The front of a robot vacuum cleaner rolls on a barrel-shaped ball in a swivelling fork. This part is the ball's rigid core; a soft black tread goes round it.

What it has to do (mm, from the ball's centre, along its axle):
- Turn freely on a fixed steel axle, 2 across, with no oil, among dust and hair. The load is 5 N.
- Run between two fork ears that are 24 apart.
- Carry the tread, whose outside is a barrel 22 long, 26.5 across in the middle and 20.4 at its ends. The tread must not slip round or creep sideways.
- Show six light marks per turn, level with the tread's surface, to an infrared sensor above.

One per cleaner, 50,000 a year.

Dry running on steel suggests acetal, and white acetal supplies the light marks as well. The bore is 2.2 in the middle and opens slightly toward both ends for the mould. So the axle bears near the middle only. Once 0.01 mm has worn off there, it bears on about 2 mm of length, and the pressure is 5/(2 × 2) = 1.3 MPa, still low for acetal on steel.

A soft tread hardly bonds to acetal, so the shape must hold it. Six ribs, 6 wide, rise from a drum 17.2 across through the tread to its surface. They stop the tread from slipping round and are the marks that the sensor counts. Three start 2 mm from the middle and run to one end, three run to the other, alternating. Tread behind each rib's inner face blocks creep both ways.

Both ends are hollow down to a 2 mm web, and a slot behind each rib thins the plastic there, to limit sink marks. It ends 0.2 mm beyond the drum, so the rib over it is still up to 4 mm thick, against 1.5 in the drum, and its surface will sink a little. The tread's mould must be fitted to the ribs as they come out, or black tread will creep over the marks. The hub is 23 long and stands 0.5 proud at each end, so only the hub can rub on the fork.

CAD program (FreeCAD, mm):

```python
"""Caster ball."""

import math
import FreeCAD as App
import Part
from FreeCAD import Vector

SIDES = (-1, 1)  # L, R
DRAFT = 0.6
THIN_COVE = 0.8
BALL_D = 26.5
BALL_W = 23
TREAD_W, DRUM_R, PATCH_W, PATCH_FROM = 22, 8.6, 6, 2  # the core's white ribs come through the tread: the sensor counts them

ORIGIN, Z_AXIS = Vector(0, 0, 0), Vector(0, 0, 1)


def rect(x0, x1, y0, y1, z, r=0):
    """A rectangular wire at height z, with its corners rounded if r is given."""
    if not r:
        return Part.makePolygon([Vector(x0, y0, z), Vector(x1, y0, z), Vector(x1, y1, z), Vector(x0, y1, z), Vector(x0, y0, z)])
    corners = [(x1 - r, y0 + r, 270), (x1 - r, y1 - r, 0), (x0 + r, y1 - r, 90), (x0 + r, y0 + r, 180)]
    arcs = [Part.makeCircle(r, Vector(x, y, z), Z_AXIS, a, a + 90) for x, y, a in corners]
    edges = []
    for arc, following in zip(arcs, arcs[1:] + arcs[:1]):
        edges += [arc, Part.makeLine(arc.Vertexes[-1].Point, following.Vertexes[0].Point)]
    return Part.Wire(edges)


def prism(x0, x1, y0, y1, z0, z1, draft=DRAFT, r=0):
    """A rectangle extruded from z0 to z1. It narrows toward z1 by the draft, or widens if that is negative."""
    d = abs(z1 - z0) * math.tan(math.radians(draft))
    end = rect(x0 + d, x1 - d, y0 + d, y1 - d, z1, r - d if r else 0)
    return Part.makeLoft([rect(x0, x1, y0, y1, z0, r), end], True, True)


def round_prism(d, z0, z1, draft=DRAFT):
    """A disc, d across at z0, that widens toward z1 by the draft."""
    run = abs(z1 - z0)
    return Part.makeCone(d / 2, d / 2 + run * math.tan(math.radians(draft)), run, Vector(0, 0, z0), Vector(0, 0, z1 - z0))


def turned(edges):
    """A closed profile in the XZ plane, revolved about z. Its seam lies between the ribs."""
    return Part.Face(Part.Wire(edges)).revolve(ORIGIN, Z_AXIS, 360).rotated(ORIGIN, Z_AXIS, 30)


def rounded(solid, z, r):
    """A prism with the rim of its end at height z rounded. As a cut, it leaves a round inside corner."""
    return solid.makeFillet(r, [e for e in solid.Edges if abs(e.CenterOfMass.z - z) < 0.001])


def footed_post(d, tip, z, way, r=THIN_COVE):
    """A drafted boss, d across at its tip, with a cove round its root. The cove's toe lies just inside the face at height z."""
    level = z - way * 0.05 * r
    ground = Part.makeCylinder(d / 2 + 3, abs(level), ORIGIN, Vector(0, 0, way))
    whole = ground.fuse(round_prism(d, tip, 0)).removeSplitter()
    root = [e for e in whole.Edges if abs(e.CenterOfMass.z - level) < 0.001 and e.Curve.Radius < d / 2 + 1]
    return whole.makeFillet(r, root)


def barrel():
    h = TREAD_W / 2
    low, high = Vector(10.2, 0, -h), Vector(10.2, 0, h)
    return turned([
        Part.Arc(low, Vector(BALL_D / 2, 0, 0), high).toShape(),
        Part.makeLine(high, Vector(0, 0, h)),
        Part.makeLine(Vector(0, 0, h), Vector(0, 0, -h)),
        Part.makeLine(Vector(0, 0, -h), low),
    ])


def patches():
    """Three ribs at each end of the ball, staggered: the angle of each, and its end."""
    return [(60 * k, 1 if k % 2 else -1) for k in range(6)]


def ball_core():
    """The core from outside: a drum with its ribs."""
    h = TREAD_W / 2
    profile = [(0, -h), (DRUM_R - 0.15, -h), (DRUM_R, 0), (DRUM_R - 0.15, h), (0, h), (0, -h)]
    drum = turned(Part.makePolygon([Vector(x, 0, z) for x, z in profile]).Edges)
    ribs = [prism(DRUM_R - 1, BALL_D / 2 + 1, -PATCH_W / 2, PATCH_W / 2, end * PATCH_FROM, end * h).rotated(ORIGIN, Z_AXIS, angle)
            for angle, end in patches()]
    return drum.multiFuse(ribs).removeSplitter()


h, r = BALL_W / 2, DRUM_R - 1.5
ball = ball_core().common(barrel()).removeSplitter()

for end in SIDES:
    ball = ball.cut(rounded(round_prism(2 * r, end, end * h), end, THIN_COVE))
for angle, end in patches():
    start = end * (PATCH_FROM + 1.5)
    pocket = rounded(prism(r - 2, DRUM_R + 0.2, -1.5, 1.5, start, end * h, -DRAFT, 1), start, THIN_COVE)
    ball = ball.cut(pocket.rotated(ORIGIN, Z_AXIS, angle))

ball = ball.multiFuse([footed_post(5.6, end * h, end, end) for end in SIDES]).removeSplitter()
for end in SIDES:
    ball = ball.cut(round_prism(2.2, 0, end * h, 0.5))

result = ball.removeSplitter()
Part.show(result)
```
